A sweeping brush with soft arms needs a rigid core that joins it to its drive shaft. Heights are from the shaft's lower end, which lies 10.4 mm above the floor. The shaft is a hexagon, 6.6 mm across flats and 5.5 mm long, with a pilot for a 2.2 × 6.5 mm screw whose head is 4.2 mm wide and 1.8 mm high. The shaft's bearing begins 6.2 mm up. A fixed cover with a 19 mm hole round the shaft has its underside 0.4 mm down. The soft arms are moulded onto the core below that cover, centred 3.2 mm down, and pass on up to 0.15 N·m when the brush jams. Owners replace the brush with a screwdriver. Make 300,000 a year.

Torque comes in through a small hexagon and leaves through soft plastic, so the core must be stiff and survive the heat of having the arms moulded over it. Glass-filled nylon does both.

A 10.4 mm boss passes up through the cover's hole. Its socket is 6.75 mm across flats and 5.5 mm deep, takes the whole hexagon, and leaves 1.2 mm of wall at the corners. The boss ends 0.7 mm short of the bearing.

Below the cover it widens to a disc of 19 mm, 2.4 mm thick, for the arms to grip. Six notches of 3 mm in the rim key them. At 0.15 N·m each notch carries 0.15 / 0.0095 / 6 = 2.6 N, so the joint doesn't rely on adhesion.

The screw clamps a 1.8 mm web, and its head sits in a recess 5.6 mm wide and 2.6 mm deep, clear of the floor.

The model, in build123d:

```python
"""Side brush hub. The rigid core; the notches in its rim key the soft arms.
z runs up from the floor, so the shaft's lower end lies at z = 10.4."""

from math import cos, pi, radians, sin
from build123d import *

DRAFT = 0.6
SMALL_CLEAR = 2.4
HEX_SOCKET = 6.75


def polar(radius, angle, about=(0, 0)):
    return about[0] + radius * cos(radians(angle)), about[1] + radius * sin(radians(angle))


def poly(points, radius=0):
    face = Face(Wire.make_polygon([(*p, 0) for p in points]))
    face = face if face.normal_at().Z > 0 else Face(Wire.make_polygon([(*p, 0) for p in points[::-1]]))
    return face.fillet_2d(radius, face.vertices()) if radius else face


def disc(diameter, at=(0, 0)):
    return Face(Wire.make_circle(diameter / 2, Plane((*at, 0))))


def discs(diameter, points):
    return [disc(diameter, p[:2]) for p in points]


def hexagon(flats):
    return poly([polar(flats / 2 / cos(pi / 6), 60 * k) for k in range(6)])


def prisms(outlines, z0, z1, draft=DRAFT):
    """Outlines drawn from level z0 to z1, narrowing by the draft. Steps of 3 mm and less go without."""
    solids = []
    for outline in outlines if isinstance(outlines, list) else [outlines]:
        for face in outline.faces():
            solid = Solid.extrude(Pos(0, 0, z0) * face, (0, 0, z1 - z0))
            if draft and (abs(z1 - z0) > 3.01 or draft != DRAFT):
                sides = [f for f in solid.faces() if abs(f.normal_at().Z) < 0.01]
                solid = solid.draft(sides, Plane((0, 0, z0), z_dir=(0, 0, z1 - z0)), draft)
            solids.append(solid)
    return solids


def rise(outlines, z0, z1, draft=DRAFT):
    add(prisms(outlines, z0, z1, draft))


def sink(outlines, z0, z1, draft=DRAFT):
    add(prisms(outlines, z0, z1, draft), mode=Mode.SUBTRACT)


def holes(diameter, points, z0, z1):
    sink(discs(diameter, points), z0, z1, 0)


SIDE_HUB_TOP = 15.9
SIDE_ARM_Z = 7.2

with BuildPart() as part:
    rise(disc(19) - discs(3, [polar(9.5, a) for a in range(30, 360, 60)]), SIDE_ARM_Z - 1.2, SIDE_ARM_Z + 1.2)
    rise(disc(10.4), SIDE_ARM_Z + 1.2, SIDE_HUB_TOP)
    sink(hexagon(HEX_SOCKET), SIDE_HUB_TOP, SIDE_HUB_TOP - 5.5)
    sink(disc(5.6), SIDE_ARM_Z - 1.2, SIDE_HUB_TOP - 7.3)
    holes(SMALL_CLEAR, [(0, 0)], SIDE_ARM_Z, SIDE_HUB_TOP)

result = part.part
```
